- Drives the input of a hollow reducer from a toothed belt, at up to 6,000 rpm and about 0.7 N m.
- Datum: the input's end face, facing up.
- Input: 40 mm across, six M3 threads on a 33.5 mm circle.
- A 25 mm shaft slides and turns through the middle and needs a 27 mm way.
- Belt: HTD 5M, 9 mm wide, its middle 5.5 mm above the datum. The motor's pulley has 44 teeth; the ratio is 1:1. That pulley keeps the belt from climbing.
- The fixed housing lies 4 mm below the datum; another pulley turns 15.5 mm above it.
- Build 1,000 a year.

Ratio and belt give 44 teeth, 68.9 mm across the tips. The belt force is only 0.7 / 0.035 = 20 N, so 6061 aluminium serves and keeps the inertia low. The blank is turned and the grooves are milled, with flared flanks and rounded tips for the belt to enter cleanly.

The toothed width is 11 mm for a 9 mm belt. One flange, at the lower side, is enough, because the motor's pulley guards the upper. This flange reaches 3 mm down around the 40 mm input and so centres the pulley on it. One millimetre remains to the housing.

A pocket 48 mm across and 5 mm deep sinks the six M3 heads, and the top ends 4.5 mm below the next pulley. The 27 mm bore gives the shaft its way.

The part in build123d (millimetres):

```python
"""Reducer pulley."""

import math
from collections import namedtuple
from build123d import *

EDGE = 0.5  # lead-in chamfers and broken edges
PITCH = {3: 0.5, 4: 0.7, 5: 0.8, 6: 1, 8: 1.25}
CLEAR = {3: 3.4, 4: 4.5, 5: 5.5, 6: 6.6, 8: 9}
Holes = namedtuple("Holes", "way level at d depth kind through", defaults=("drill", False))  # kind: drill, flat, sink, ream or tap


def polar(r, angle):
    return r * math.cos(math.radians(angle)), r * math.sin(math.radians(angle))


def circle_of(pcd, count, start=0, x=0):
    return [(x + u, v) for u, v in (polar(pcd / 2, start + 360 * k / count) for k in range(count))]


BELT_PITCH = 5
BELT_LAND = 0.57
GROOVE_R = 1.6
GROOVE_DEPTH = 2.2
GROOVE_FLARE = 6
TOOTH_TIP_R = 0.45
TEETH_W = 11
PULLEY_LIP = 2
Belt = namedtuple("Belt", "teeth motor_teeth driven_teeth z")
J4_BELT = Belt(120, 44, 44, 276.5)


def pitch_r(teeth):
    return teeth * BELT_PITCH / (2 * math.pi)


SHAFT_WAY = 27
INPUT_D = 40
INPUT_PCD = 33.5
PULLEY_POCKET = 5
DOWN = (Align.CENTER, Align.CENTER, Align.MAX)
CUT = Mode.SUBTRACT
WAYS = {"+Z": (0, 0, 1), "-Z": (0, 0, -1), "+X": (1, 0, 0), "-X": (-1, 0, 0), "+Y": (0, 1, 0), "-Y": (0, -1, 0)}


def mouths(holes):
    """Where the holes begin."""
    k = "XYZ".index(holes.way[1])
    return [(*p[:k], holes.level, *p[k:]) for p in holes.at]


def seats(holes, lift=0):
    """A place at each hole, looking out of it, lift above its mouth."""
    return [Plane(p, z_dir=WAYS[holes.way]).offset(lift).location for p in mouths(holes)]


def drill(*patterns):
    """Cuts holes. A blind thread has its core hole three pitches deeper."""
    for holes in patterns:
        with Locations(*seats(holes)):
            if holes.kind == "sink":
                Cone(holes.d / 2 - holes.depth, holes.d / 2, holes.depth, align=DOWN, mode=CUT)
                continue
            Cylinder(holes.d / 2, holes.depth, align=DOWN, mode=CUT)
            if holes.kind == "tap" and not holes.through:
                Cylinder((holes.d - PITCH[holes.d]) / 2, holes.depth + 3 * PITCH[holes.d], align=DOWN, mode=CUT)


def chamfered(outline):
    """An outline whose corners (r, z, c) are broken by c."""
    points = []
    for before, corner, after in zip([outline[-1], *outline], outline, [*outline[1:], outline[0]]):
        for other in (before, after) if len(corner) == 3 else ():
            step = corner[2] / math.dist(corner[:2], other[:2])
            points.append(tuple(a + (b - a) * step for a, b in zip(corner[:2], other[:2])))
        points += [corner] * (len(corner) == 2)
    return points


def turned(outline, mode=Mode.ADD, x=0):
    """Revolves a closed outline (r, z) about the upright at x."""
    with BuildSketch(Plane.XZ) as section:
        Polygon(*[(x + r, z) for r, z in chamfered(outline)], align=None)
    revolve(section.sketch, Axis((x, 0, 0), (0, 0, 1)), mode=mode)


def teardrop(r0, x1, r1):
    """A circle about the origin and one at x1, with their tangents."""
    turn = math.degrees(math.acos((r0 - r1) / x1))
    (u0, v0), (u1, v1), side = polar(r0, turn), polar(r1, turn), math.copysign(1, x1)
    with BuildSketch() as flat:
        with BuildLine():
            ThreePointArc((u0, v0), (-side * r0, 0), (u0, -v0))
            Line((u0, -v0), (x1 + u1, -v1))
            ThreePointArc((x1 + u1, -v1), (x1 + side * r1, 0), (x1 + u1, v1))
            Line((x1 + u1, v1), (u0, v0))
        make_face()
    return flat.sketch


def tip_r(teeth):
    return round(pitch_r(teeth) - BELT_LAND, 2)


def root_r(teeth):
    """To the centre of a groove's round bottom."""
    return tip_r(teeth) - GROOVE_DEPTH + GROOVE_R


def cut_teeth(teeth, z0, z1):
    """HTD 5M grooves with flared flanks and rounded tips, the first one on +x."""
    flared = teardrop(GROOVE_R, BELT_PITCH, GROOVE_R + polar(BELT_PITCH, GROOVE_FLARE)[1])
    with BuildSketch() as wheel:
        Circle(tip_r(teeth))
        with PolarLocations(root_r(teeth), teeth):
            add(flared, mode=CUT)
        fillet([v for v in wheel.vertices() if math.hypot(v.X, v.Y) > tip_r(teeth) - 0.01], TOOTH_TIP_R)
    with BuildSketch(Plane.XY.offset(z0)) as waste:
        Circle(tip_r(teeth) + 1)
        add(wheel.sketch, mode=CUT)
    extrude(waste.sketch, z1 - z0, mode=CUT)


R_INPUT = tip_r(J4_BELT.driven_teeth)
INPUT_PULLEY_OUTLINE = [(SHAFT_WAY / 2, 0), (INPUT_D / 2, 0), (INPUT_D / 2, -3, EDGE), (R_INPUT + PULLEY_LIP, -3, 0.3), (R_INPUT + PULLEY_LIP, 0, 0.3), (R_INPUT, 0), (R_INPUT, TEETH_W),
                        (24, TEETH_W, EDGE), (24, TEETH_W - PULLEY_POCKET), (SHAFT_WAY / 2, TEETH_W - PULLEY_POCKET)]
INPUT_PULLEY_HOLES = Holes("+Z", TEETH_W - PULLEY_POCKET, circle_of(INPUT_PCD, 6), CLEAR[3], TEETH_W - PULLEY_POCKET, through=True)

with BuildPart() as pulley:
    turned(INPUT_PULLEY_OUTLINE)
    cut_teeth(J4_BELT.driven_teeth, 0, TEETH_W)
    drill(INPUT_PULLEY_HOLES)

result = pulley.part
```
